A cargo carrier's left wheel module rocks on a shaft in a tubular housing. This part hangs the inner end of that housing from a cross tube of the frame.

Measured from the rocking axis:
- The housing is 65 mm in outside diameter, centred on the axis, and must not turn.
- The cross tube is 80 mm wide and 40 mm high, centred above the axis. Its underside is 65 mm up and its top 105 mm up. The bed passes over it, so nothing may stand above the tube.
- Nothing may reach lower than 45 mm below the axis, for ground clearance.
- Load in the part's plane: up to 7 kN vertically when a wheel hangs in the air, and 8 kN fore and aft in a laden turn on the spot.
- Outdoors, in mud. 200 a year.

Every load lies in one plane, so a flat plate will do: 6 mm S235, laser cut, welded and painted with the frame.

The lower end is a 41 mm radius round the housing, which leaves about 8 mm of steel around a 65.3 mm hole. From there the flanks run out in straight tangents to 110 mm at the tube's underside. That is where the fore-and-aft load bends the plate most: 8,000 N × 65 mm over a section modulus of 12,100 mm³ is 43 MPa.

A plate that only butted against the tube's underside would hang on one weld line. I let it straddle the tube instead, with an 80.4 mm notch. The two horns, each about 15 mm wide, give upright welds on the tube's sides and place the plate along the machine. They stop 5 mm below the tube's top, clear of the bed.

The model, in build123d:

```python
"""Inner cheek."""

import math
from build123d import *

PLATE_T = 6
WELD_GAP = 0.2
AXLE_Z = 285
FRAME_TOP = 390
CROSS_H = 40
MIDDLE_W = 80
HOUSING_D = 65
CHEEK_R = 41
CHEEK_TOP = 385


def polar(radius, angle):
    return radius * math.cos(math.radians(angle)), radius * math.sin(math.radians(angle))


def lug_outline(radius, *corners):
    """A round end about the origin, with tangents to the first and last of the corners, which run anticlockwise."""
    touch = [polar(radius, math.degrees(math.atan2(y, x) + turn * math.acos(radius / math.hypot(x, y)))) for (x, y), turn in ((corners[0], -1), (corners[-1], 1))]
    with BuildSketch() as outline:
        with BuildLine():
            flanks = Polyline(touch[0], *corners, touch[1])
            TangentArc(touch[1], touch[0], tangent=flanks % 1)
        make_face()
    return outline.sketch


top, seat = CHEEK_TOP - AXLE_Z, FRAME_TOP - CROSS_H - AXLE_Z
with BuildPart() as part:
    with BuildSketch():
        add(lug_outline(CHEEK_R, (55, seat), (55, top), (-55, top), (-55, seat)))
        Circle(HOUSING_D / 2 + 0.15, mode=Mode.SUBTRACT)
        with Locations((0, seat)):
            Rectangle(MIDDLE_W + 2 * WELD_GAP, CROSS_H, align=(Align.CENTER, Align.MIN), mode=Mode.SUBTRACT)
    extrude(amount=PLATE_T)

result = part.part
```
